Needed: the lid of a slide-in lithium pack whose tail also completes a drone's canopy. Datum: craft's centre, y rearward, z from the ground.

The tray's edge is at z = 43.4, with 1.0 mm walls. Its half-width is 14.7 mm at the front, y = -25, then 16.2 mm from y = -21.5 to 62, and 18.9 mm at y = 72.5; it ends at y = 80.6. Its front wall is open for 13.2 mm at the rim, where a socket enters with its top at z = 41.2. A deck lies over the pack at z = 44.7. Behind it the canopy is open, with half-widths at z = 40 of 14 mm at y = 62.5, 18.5 mm at y = 68 and 19 mm at y = 73; the opening widens upward with 0.55° of draft. The canopy's skin falls from z = 56.5 to 52.5 at y = 73, where it ends.

Inside, a board's rear face is at y = -15 and its top at z = 41.8; mating the plug pushes it rearward. The cells end at y = 60, z = 42, under a 2 mm foam pad. An inverted drop throws them at the lid with 23 N. The pack must resist fire and stay closed for life. 50,000 a year.

Only 1.3 mm lies between tray and deck, so the lid is a 1.0 mm plate that leaves 0.3 mm to slide. It squeezes the pad to 1.4 mm, which keeps the cells still. In an inverted drop the deck backs the plate after 0.3 mm.

The pack never needs opening, so the joint is solvent cement, which suits flame-retardant ABS. A lip 1.15 mm wide and 1.2 mm deep laps inside the tray along the front and sides, with 0.05 mm for cement. In front it also spans the gap in the wall, 1.0 mm above the socket.

At the tail the plate rises into a hollow crown with 1.0 mm walls. It starts at y = 62.8, 0.3 mm inside the opening, which draft widens to about 0.55 mm at the skin, and follows the canopy's fall. The plate's sides are closest to the canopy near y = 72, with about 0.15 mm each.

Two ribs hang inside. One is 12 mm wide, stands 0.1 mm behind the board and overlaps its top by 1.4 mm, to take the plug's push. The other, 16 mm wide, stands 0.8 mm behind the upper cell, to which the lower one is taped. Inside corners have 0.5 mm radii.

CAD program (CadQuery, mm):

```python
"""Battery lid."""

import math
import cadquery as cq

RIB = 1.0
COVE = 0.5  # radius of the inside corners
SEAM = 42
PACK_HALF, PACK_FRONT = 16.2, -25
PACK_NOSE = (3.5, 1.5, 2)  # length of the chamfers that lead it in, and their depth at the sides and below
PACK_PLAN = [(PACK_HALF - PACK_NOSE[1], PACK_FRONT, 1.5), (PACK_HALF, PACK_FRONT + PACK_NOSE[0], 4), (PACK_HALF, 62, 4), (18.2, 68, 4), (18.9, 72.5, 1.5), (10, 79.2, 12), (0, 80.6, 20)]
PACK_TOP = 44.4
PACK_WALL = 1.0
PACK_SEAM = PACK_TOP - PACK_WALL
LAP, LIP, CEMENT_GAP = 1.2, 1.2, 0.05  # depth of the lip inside the tray, its width with the cement's gap, and that gap
TAIL_CREST = [(13.7, 62.8, 1.3), (22, 73, 1), (22, 84, 1)]
TAIL_TOP_ROWS = [(60, 8, 56.8, 16, 55.7, 23, 52), (70, 8, 53.8, 15.5, 52.6, 23, 48), (83, 5, 46, 12, 45, 22, 41)]
CELL = (29.5, 72, 8.5, -12)  # width, length, thickness, front end
PROTECTION_BOARD = (29.2, 1.6, -15)  # width, thickness, back face


def slope(degrees):
    return math.tan(math.radians(degrees))


def both_x(half):
    """An outline from its +x half."""
    return [*half, *((-x, *rest) for x, *rest in reversed(half) if x)]


def oblong(x0, x1, y0, y1, radius=0):
    return [(x0, y0, radius), (x1, y0, radius), (x1, y1, radius), (x0, y1, radius)]


def corners(points):
    """For each corner of an outline: its place, the ways to both neighbours, its mitre (inward, for a wall of 1) and the tangent of half its turn."""
    spots = [cq.Vector(p[0], p[1], 0) for p in points]
    around = list(zip(spots[-1:] + spots[:-1], spots, spots[1:] + spots[:1]))
    sense = math.copysign(1, sum(b.cross(c).z for _, b, c in around))
    for a, b, c in around:
        come, go = (b - a).normalized(), (c - b).normalized()
        spread = 1 + come.dot(go)
        yield b, a - b, c - b, cq.Vector(-come.y - go.y, come.x + go.x, 0) * (sense / spread), sense * come.cross(go).z / spread


def shrunk(points, by):
    """An outline (x, y, corner radius) moved inward."""
    return [
        (b.x + mitre.x * by, b.y + mitre.y * by, p[2] and max(p[2] - math.copysign(1, turn) * by, 0.15))
        for p, (b, _, _, mitre, turn) in zip(points, corners(points))
    ]


def eased(points, wall):
    """An outline whose corners stay round enough to take a cove inside a wall of that thickness."""
    return [(x, y, max(r, wall + 3 * COVE) if wall and turn > 0 else r) for (x, y, r), (*_, turn) in zip(points, corners(points))]


def outline(points, z=0, blended=False):
    """A closed wire. A corner's third number is its radius, or the length of its blend."""
    ends, bends = [], []
    for p, (b, back, on, _, turn) in zip(points, corners(points)):
        b = b + cq.Vector(0, 0, z)
        reach = min(p[2] * (1 if blended else abs(turn)), 0.48 * back.Length, 0.48 * on.Length)
        start, end = b + back.normalized() * reach, b + on.normalized() * reach
        ends.append((start, end))
        if not reach:
            bends.append([])
        elif blended:
            bends.append([cq.Edge.makeBezier([start, b, end])])
        else:
            bends.append([cq.Edge.makeTangentArc(start, back * -1, end)])
    return cq.Wire.assembleEdges(
        [e for k, bend in enumerate(bends) for e in (*bend, cq.Edge.makeLine(ends[k][1], ends[(k + 1) % len(ends)][0]))]
    )


def prism(points, z0, z1, draft=0.6, inset=0, datum=None):
    """An outline drawn from z0 to z1, narrowing by its draft; it has its true size at datum (z0 if none is given)."""
    datum, way = z0 if datum is None else datum, math.copysign(slope(draft), z1 - z0 if draft > 0 else z0 - z1)
    wires = [outline(shrunk(points, inset + (z - datum) * way), z) for z in (z0, z1)]
    return cq.Workplane(obj=cq.Solid.makeLoft(wires, True))


def rib(x0, x1, y0, y1, z0, z1):
    """A rib with that size at its free end z0, thickening toward its root z1."""
    return prism(oblong(x0, x1, y0, y1), z0, z1, -0.55)


def block(x0, x1, y0, y1, z0, z1):
    return cq.Workplane("XY").box(x1 - x0, y1 - y0, z1 - z0, centered=False).translate((x0, y0, z0))


def along(rows, at):
    """The row at any place, on smooth curves through the rows that never overshoot them."""
    rates = [[(v - u) / (b[0] - a[0]) for u, v in zip(a, b)] for a, b in zip(rows, rows[1:])]
    slopes = [rates[0], *([2 * p * q / (p + q) if p * q > 0 else 0 for p, q in zip(a, b)] for a, b in zip(rates, rates[1:])), rates[-1]]
    k = max(0, min(len(rows) - 2, sum(r[0] <= at for r in rows) - 1))
    h = rows[k + 1][0] - rows[k][0]
    t = (at - rows[k][0]) / h
    return [(1 + 2 * t) * (1 - t) ** 2 * a + t * (1 - t) ** 2 * h * p + t * t * (3 - 2 * t) * b + t * t * (t - 1) * h * q for a, b, p, q in zip(rows[k], rows[k + 1], slopes[k], slopes[k + 1])]


def stations(first, last, count):
    return [first + (last - first) * k / (count - 1) for k in range(count)]


def hull(rows, blends, inset, lid, count):
    """A creased body lofted along y, closed by a flat face at the height lid."""
    def creases(y):
        row = along(rows, y)
        half = list(zip(row[1::2], row[2::2], [*blends, 0]))
        return both_x([*half, (half[-1][0], lid, 0)])

    sections = []
    for y in stations(rows[0][0], rows[-1][0], count):
        moved = []
        for p, q, (b, _, _, mitre, turn) in zip(creases(y), creases(y + 0.1), corners(creases(y))):
            lean = cq.Vector(q[0] - p[0], q[1] - p[1], 0).dot(mitre.normalized()) / 0.1
            shift = mitre * (inset * math.hypot(1, lean))
            moved.append((b.x + shift.x, b.y + shift.y, p[2] and max(p[2] - turn * inset, 0.3)))
        plane = cq.Plane(origin=(0, y, 0), xDir=(1, 0, 0), normal=(0, -1, 0))
        sections.append(outline(moved, blended=True).moved(cq.Location(plane)))
    return cq.Workplane(obj=cq.Solid.makeLoft(sections))


def pack_walls(inset):
    return prism(eased(both_x(PACK_PLAN), inset), PACK_SEAM - bool(inset), PACK_SEAM + 27, 0.55, inset, PACK_SEAM)


def lid_crown(inset):
    """The part of the lid that rises to close the canopy's tail."""
    top = hull(TAIL_TOP_ROWS, (2, 3), inset, 34, 7)
    walls = prism(eased(both_x(TAIL_CREST), inset), 36, 60, 0.55, inset, PACK_TOP).intersect(pack_walls(inset))
    crown = top.intersect(walls)
    if inset:
        # Round the rim where the top meets the walls, but not the creases of either
        rim = cq.Compound.makeCompound(crown.edges().vals()).cut(*top.edges().vals(), *walls.edges().vals())
        crown = crown.newObject([e for e in rim.Edges() if e.BoundingBox().zmin > PACK_TOP]).fillet(COVE)
    return crown


back, end = PROTECTION_BOARD[2], CELL[3] + CELL[1]
plan = both_x(PACK_PLAN)
inside = prism(eased(plan, PACK_WALL + LIP), PACK_SEAM, SEAM, 0, PACK_WALL + LIP).edges(">Z").fillet(COVE)
lip = (
    prism(eased(plan, PACK_WALL), PACK_SEAM + 0.2, PACK_SEAM - LAP, 1, PACK_WALL + CEMENT_GAP, PACK_SEAM)
    .cut(inside)
    .cut(block(-30, 30, end + 2, 90, SEAM, PACK_TOP))
)
lid = (
    pack_walls(0)
    .intersect(block(-30, 30, PACK_FRONT - 1, 90, SEAM, PACK_TOP))
    .union(lid_crown(0))
    .cut(lid_crown(PACK_WALL))
    # A lip laps inside the tray's walls; ribs stand behind the protection board's top edge and behind the cells
    .union(lip)
    .union(rib(-6, 6, back + 0.1, back + 0.1 + RIB, PACK_SEAM - 3, PACK_SEAM + 0.5))
    .union(rib(-8, 8, end + 0.8, end + 0.8 + RIB, PACK_SEAM - 5.5, PACK_SEAM + 0.5))
    # Coves along the roots of the ribs
    .edges(cq.selectors.BoxSelector((-1, back - 1, PACK_SEAM - 0.1), (1, end + 2.5, PACK_SEAM + 0.1)))
    .fillet(COVE)
)

result = lid
```
